This closes the back of a laser marker's head and lets the cooling air out. The head's outline is 110 wide and 108 high, with corner radii of 11 above and 5.5 below. From the middle of the lower edge, x to the right as seen from the front, M2.5 threads wait at x ±47, heights 6 and 102.5.

Inside, an air duct opens toward the panel from x -44 to 27.5 and from height 10 to 97. It brings about 19 m³/h from fins with some 1,800 mm² between them, and the panel shouldn't throttle that. No opening may let a finger through, so 5 mm is the widest. A latching button with an M12 barrel goes at (39.5, 85). A snap-in power inlet goes at (42, 47); its body is 9 x 10.5 behind a 10 x 11.5 face, with both corners clipped on the side away from the middle, and its barbs catch behind a panel 4 thick. Hands touch the outer edge. 2,000 a year.

A flat plate does all of this: 5052 sheet, 4 thick, with the outline, vents and cut-outs cut by laser. The mill then rounds the outer edge to 1 mm, because hands meet it. It also drills the four 2.9 holes, which are smaller than the sheet is thick and come out cleaner that way.

Air decides the middle. Nine slots of 53 x 4.5 give 2,107 mm², more than the gaps between the fins, and 19 m³/h leaves at about 2.5 m/s. At 4.5 wide they keep fingers out. With a pitch of 10, bars of 5.5 remain between them, and the rows fill the duct's height.

The slots end at x 26.5, which leaves the right edge to the button and the inlet. The button's hole is 12.2. The inlet's opening is 9.2 x 10.7 and follows its clipped corners, so it can't be snapped in the wrong way round.

The part in build123d (millimetres):

```python
"""Rear panel."""

import math
from typing import NamedTuple
from build123d import *

class PushButton(NamedTuple):
    """A panel button; lengths count from the panel's front."""
    head: float
    thread: float
    pitch: float
    thread_l: float
    depth: float
    tags: tuple  # the last two close when it is pressed
    tag_l: float
    travel: float
    nut: float  # across flats


FOOT_H = 3
STROKE = 120
ANCHOR_Z = 72
LEAD_IN = 0.5
MOTOR_L = 51
NUT_BLOCK_H = 8
INNER_H = 168
INNER_Z = ANCHOR_Z + FOOT_H + MOTOR_L + NUT_BLOCK_H + STROKE
SADDLE_T = 12
SADDLE_SINK = 2
HEAD_Z = INNER_Z + INNER_H + SADDLE_T - SADDLE_SINK
HEAD_W = 110
HEAD_H = 108
HEAD_REAR = 66
HEAD_TOP_R, HEAD_LOW_R = 11, 5.5
FLOOR_T = 9.5
PANEL_T = 4
SEAM_R, REAR_EDGE_R = 0.4, 1
PANEL_SCREW_X, PANEL_SCREW_LOW, PANEL_SCREW_HIGH = 47, 6, 102.5
REAR_VENT_W, REAR_VENT_L, REAR_VENT_PITCH, REAR_VENTS, REAR_VENT_H = 4.5, 53, 10, 9, 53.5
POWER_AT = (39.5, 85)
POWER_BUTTON = PushButton(16, 12, 0.75, 12, 18, (-2.5, 2.5), 5, 1.5, 14)  # all behind its head
BUTTON_PLAY = 0.2
INLET_AT = (42, 47)
INLET_W = 10
INLET_H = 11.5
INLET_CLIP = 3
INLET_RIM = 0.5
CLEARANCE = {2: 2.2, 2.5: 2.9, 3: 3.4, 4: 4.5, 5: 5.5}
COUNTERBORE = {2.5: 5, 3: 6, 4: 7.5, 5: 9.5}
SUNK_HEAD = 2.24  # x d
SUNK = "ISO10642"
DOME = "ISO7380"
RIGHT = (1, 0, 0)
REAR = (0, 1, 0)
SIDES = (-1, 1)
ABOVE = (Align.CENTER, Align.CENTER, Align.MIN)
BELOW = (Align.CENTER, Align.CENTER, Align.MAX)


def facing(point, way, x_way=None):
    """A place whose z axis points the given way."""
    return Plane(point, x_dir=x_way or (REAR if way[0] else RIGHT), z_dir=way).location


HEAD = Pos(0, 0, HEAD_Z)
REAR_PANEL = HEAD * Pos(0, HEAD_REAR, 0)


class Screws(NamedTuple):
    standard: str
    d: float
    length: float
    seats: list
    spare: float = 2  # in a blind hole, the pitches that the tap runs past the tip, and the drill past the tap


def seats(place, way, points):
    """Screw seats at points of a place, with the heads looking one way."""
    return [place * facing(point, way) for point in points]


REAR_SCREWS = Screws(DOME, 2.5, 10, seats(REAR_PANEL, REAR, [(side * PANEL_SCREW_X, 0, z) for side in SIDES for z in (PANEL_SCREW_LOW, PANEL_SCREW_HIGH)]))


def within(place, spots):
    """Places of the product, as the piece that stands at place sees them."""
    return Locations(*[place.inverse() * spot for spot in spots])


def round_bar(d, z0, z1, mode=Mode.ADD):
    """A cylinder on the z axis."""
    with Locations((0, 0, z0)):
        Cylinder(d / 2, z1 - z0, align=ABOVE, mode=mode)


def bore(d, z0, z1):
    round_bar(d, z0, z1, Mode.SUBTRACT)


def lead_in(d, z, size=LEAD_IN):
    """A chamfer at the upper mouth of a bore."""
    with Locations((0, 0, z)):
        Cone(d / 2, d / 2 + size, size, align=BELOW, mode=Mode.SUBTRACT)


def clearance_holes(screws, place, depth, counterbore=0):
    """Holes that the screws pass, with their countersinks or counterbores."""
    with within(place, screws.seats):
        bore(CLEARANCE[screws.d], -depth, 0)
        if screws.standard == SUNK:
            lead_in(screws.d, 0, (SUNK_HEAD - 1) * screws.d / 2)
        if counterbore:
            bore(COUNTERBORE[screws.d], 0, counterbore)


def head_section(y, low=0, high=HEAD_H):
    """The head's outline across, at y, between two heights; it extrudes toward the nose."""
    with BuildSketch(Plane.XZ.offset(-y)) as section:
        Rectangle(HEAD_W, HEAD_H, align=(Align.CENTER, Align.MIN))
        fillet(section.vertices().group_by(Axis.Y)[-1], HEAD_TOP_R)
        fillet(section.vertices().group_by(Axis.Y)[0], HEAD_LOW_R)
        with Locations((0, low)):
            Rectangle(2 * HEAD_W, high - low, align=(Align.CENTER, Align.MIN), mode=Mode.INTERSECT)
        if seam := section.vertices().filter_by(lambda corner: math.isclose(corner.Y, FLOOR_T)):
            fillet(seam, SEAM_R)
    return section.sketch


def inlet_outline(grow):
    """The inlet's face, with two clipped corners."""
    with BuildSketch() as outline:
        Rectangle(INLET_W + 2 * grow, INLET_H + 2 * grow)
        chamfer(outline.vertices().group_by(Axis.X)[-1], INLET_CLIP + 0.6 * grow)
        fillet(outline.vertices(), 0.6)
    return outline.sketch


with BuildPart() as panel:
    extrude(head_section(0), PANEL_T)
    fillet(panel.edges().group_by(Axis.Y)[-1], REAR_EDGE_R)
    with BuildSketch(Plane.XZ):
        with Locations((0, REAR_VENT_H)), GridLocations(0, REAR_VENT_PITCH, 1, REAR_VENTS):
            SlotOverall(REAR_VENT_L, REAR_VENT_W)
        with Locations(POWER_AT):
            Circle((POWER_BUTTON.thread + BUTTON_PLAY) / 2)
        opening = inlet_outline(0.1 - INLET_RIM)
        with Locations(INLET_AT):
            add(opening)
    extrude(amount=PANEL_T, mode=Mode.SUBTRACT)
    clearance_holes(REAR_SCREWS, REAR_PANEL, PANEL_T)

result = panel.part
```
